Inside a driven wheel, the first planetary stage needs its ring. The ring turns with the hub and is part of the grease-tight case. Distances run outward from the hub's end face.

- Hub: 92 mm spigot, 8 long, grooved for an O-ring; six M5 on a 102 mm circle from 0°; 5 mm dowel at radius 51, 30°.
- Three planets: module 0.8, 27 teeth, at radius 18, from 11.1 to 19.1. The sun has 18 teeth. Peak torque on the ring is 26.8 N m.
- A 50 mm disc turns inside, up to 10.5. Round it stands a fixed flange of 66 mm, which also reaches 10.5.
- Cap: bored 86 H7, 8 deep, its rim at 15; the joint must be tight.
- The wheel's 115 mm bore slides over everything.
- Two opposite grease openings for M8 × 1 taper plugs, at 90° and 270°.
- 600 a year.

Planets of 27 teeth round a sun of 18 need a ring of 72. Peak torque puts only 26.8 / (3 × 0.0288) = 310 N on each mesh, so heat-treated 42CrMo4 does without case hardening. The blank is turned from tube and the teeth are broached. For that they must be open at both ends, so the room behind them is 80 mm wide, against 59.6 mm at the tooth roots. The teeth are 11.8 mm long and overlap the planets at both ends.

The outside is 114.6 mm, 0.2 mm clear of the wheel all round, and the screw heads are sunk. Each plug has a drilled mouth 1.5 mm deep, to sink it below the surface, but that is too shallow. The pitch diameter of an M8 × 1 6H thread may vary by 0.15 mm, which at a taper of 1:16 shifts the plug by 2.4 mm. A plug that still binds in the widest thread then stands at least 2.4 - 1.5 = 0.9 mm proud in the narrowest, and the wheel will not pass. Before the ring is made, the mouths must be deepened to 5 mm, which leaves 6 mm of thread outside the spigot, and a plug tried in the first ones.

For the cap there is a boss of 86.08 js7 with an O-ring groove, a press fit, 0.03 to 0.10 mm tight. A 0.3 mm gap at the spigot's end makes sure that the flange faces meet first.

The model, in build123d:

```python
"""Ring gear. The input stage's ring. Its two ports lie under the wheel."""

import functools
import math
from build123d import *

CLEAR = {2.5: 2.7, 3: 3.4, 4: 4.5, 5: 5.5, 6: 6.6, 8: 9.0}
SINK = {5: 9.5, 6: 11.0, 8: 15.0}  # counterbores
LEAD_IN = 0.5
REAM_STOCK = 0.2
DOWEL_PLAY, DOWEL_TIGHT = 0.02, 0.03  # reamed over where a pin slides in, under where it is pressed
CORD_SLOT = 2.0
CORD_DEPTH = 1.15
PORT_D, PORT_PITCH, PORT_THREAD = 8, 1, 10  # every grease port
DRIVE_DOWEL = 5
DRIVE_DOWEL_L = 16
WHEEL_BEARING, WHEEL_BEARING_S = (60, 85, 13), (124, 151)  # 7912, one each side of the tread's middle
SPINDLE_END_S, HUB_END_S = (s + WHEEL_BEARING[2] for s in WHEEL_BEARING_S)
DISC_ROOM_S = 160
HUB_PCD = 102
HUB_N = 6
HUB_SINK = 5.5
HUB_DOWEL_ANGLE = 30
PILOT_D = 92
RING_S = 156
RING_ROOM_D, RING_END_S, PLUG_S, PLUG_DEPTH = 80, 178.8, 165, 19
PLUG_MOUTH_D, PLUG_SINK, PLUG_THREAD = 8.5, 1.5, 12.5  # the mouth is to sink a taper plug under the wheel's bore; 1.5 is too shallow, it needs 5
CAP_S = 171
CAP_BORE = 86
CAP_TIGHT = 0.08
CAP_CORD_S = 175
CASE_D = 114.6
MODULE, INPUT_MODULE = 1, 0.8  # output stage and input stage
RING_TEETH = 72
BACKLASH = 0.05
SHIM = 0.5
DISC_T = 6
DISC_S = DISC_ROOM_S + SHIM
INPUT_S = DISC_S + DISC_T


def polar(r, angle):
    return r * math.cos(math.radians(angle)), r * math.sin(math.radians(angle))


def circle_of(d, n, start=0):
    return [polar(d / 2, start + k * 360 / n) for k in range(n)]


HUB_SCREWS = circle_of(HUB_PCD, HUB_N)
HUB_DOWEL = polar(HUB_PCD / 2, HUB_DOWEL_ANGLE)
PLUG_ANGLES = (90, 270)  # one to fill and one to vent or drain


def section(*corners):
    """Half section of a round piece from (diameter, z) corners. A third number chamfers the corner, or rounds it if negative."""
    with BuildSketch(Plane.XZ) as sketch:
        Polygon(*[(d / 2, z) for d, z, *_ in corners], align=None)
        for d, z, *edge in corners:
            if edge:
                corner = sketch.vertices().sort_by_distance((d / 2, z, 0))[0]
                chamfer(corner, edge[0]) if edge[0] > 0 else fillet(corner, -edge[0])
    return sketch.sketch


def band(inner, outer, z, width):
    """Half section of a plain ring or groove."""
    return section((inner, z), (outer, z), (outer, z + width), (inner, z + width))


def cord_groove(d, z):
    """Half section of a fixed joint's O-ring groove in the diameter d, centred on z."""
    return band(d - 2 * CORD_DEPTH, d + 1, z - CORD_SLOT / 2, CORD_SLOT)


def on(z, spots, up=True):
    """Places on a face at the height z that looks up or down."""
    return [Location((x, y, z), (0 if up else 180, 0, 0)) for x, y in spots]


class Bore(BasePartObject):
    """A hole down from a face, in (diameter, depth) steps; a pointed one ends in the drill's cone."""

    def __init__(self, *steps, pointed=False):
        rim, top = [(0, 0, 0)], 0
        for d, depth in steps:
            rim += [(d / 2, 0, -top), (d / 2, 0, -depth)]
            top = depth
        rim.append((0, 0, -top - 0.3 * steps[-1][0] * pointed))
        super().__init__(Solid.revolve(Face(Wire.make_polygon(rim)), 360, Axis.Z), mode=Mode.SUBTRACT)


class DowelHole(Bore):
    def __init__(self, d, depth, pressed=False):
        super().__init__((d - DOWEL_TIGHT if pressed else d + DOWEL_PLAY, depth), (d - REAM_STOCK, depth + 1), pointed=True)


class Port(Bore):
    """A grease port, and the way drilled on behind its thread."""

    def __init__(self, depth, thread=PORT_THREAD):
        super().__init__((PORT_D, thread), (PORT_D - PORT_PITCH, depth), pointed=True)


def flank(module, teeth, root, tip, thinner, steps=2):
    """(radius, half the tooth's angle in degrees) along a 20 degree involute, from its start to the tip diameter."""
    pressure = math.radians(20)
    base = module * teeth / 2 * math.cos(pressure)
    start = max(base, root / 2)
    first, last = (math.sqrt((r / base) ** 2 - 1) for r in (start, tip / 2))
    half = (math.pi * module / 2 - thinner) / (module * teeth) + math.tan(pressure) - pressure
    rolls = [first + (last - first) * math.sqrt(k / steps) for k in range(steps + 1)]
    return [(base * math.hypot(1, t), math.degrees(half - t + math.atan(t))) for t in rolls]


@functools.cache
def gear(module, teeth, root=None, tip=None, thinner=None):
    """Outline of a spur gear with a tooth on +x."""
    root, tip = root or module * (teeth - 2.5), tip or module * (teeth + 2)
    side = flank(module, teeth, root, tip, BACKLASH * module if thinner is None else thinner)
    lower, upper = ([polar(r, way * a) for r, a in side] for way in (-1, 1))
    with BuildSketch() as tooth:
        with BuildLine():
            ThreePointArc(*lower)
            ThreePointArc(lower[-1], (tip / 2, 0), upper[-1])
            ThreePointArc(*upper[::-1])
            Polyline(upper[0], polar(root / 2 - module, side[0][1]), polar(root / 2 - module, -side[0][1]), lower[0])
        make_face()
    with BuildSketch() as outline:
        Circle(root / 2)
        with PolarLocations(0, teeth):
            add(tooth.sketch)
    return outline.sketch


RING_CUT, INPUT_RING_CUT = ((m, RING_TEETH, m * (RING_TEETH - 1.6), m * (RING_TEETH + 2.5), -BACKLASH * m) for m in (MODULE, INPUT_MODULE))

flange, end, recess, teeth = CAP_S - RING_S, RING_END_S - RING_S, HUB_END_S - RING_S + 0.3, INPUT_S + SHIM - RING_S
boss, blank = CAP_BORE + CAP_TIGHT, INPUT_RING_CUT[2] - 1
with BuildPart() as ring:
    revolve(section((PILOT_D, 0, LEAD_IN), (CASE_D, 0, LEAD_IN), (CASE_D, flange, 0.2), (boss, flange), (boss, end, LEAD_IN),
                    (blank, end), (blank, teeth), (RING_ROOM_D, teeth), (RING_ROOM_D, recess), (PILOT_D, recess)))
    revolve(cord_groove(CAP_BORE, CAP_CORD_S - RING_S), mode=Mode.SUBTRACT)
    extrude(gear(*INPUT_RING_CUT), amount=end, mode=Mode.SUBTRACT)
    with Locations(*on(flange, HUB_SCREWS)):
        Bore((SINK[5], HUB_SINK), (CLEAR[5], flange))
    with Locations(*on(0, [HUB_DOWEL], up=False)):
        DowelHole(DRIVE_DOWEL, DRIVE_DOWEL_L / 2 + 1)
    with Locations(*[Rot(0, 0, angle) * Location((CASE_D / 2, 0, PLUG_S - RING_S), (0, 90, 0)) for angle in PLUG_ANGLES]):
        Bore((PLUG_MOUTH_D, PLUG_SINK))
        Port(PLUG_DEPTH, PLUG_THREAD)

result = ring.part
```
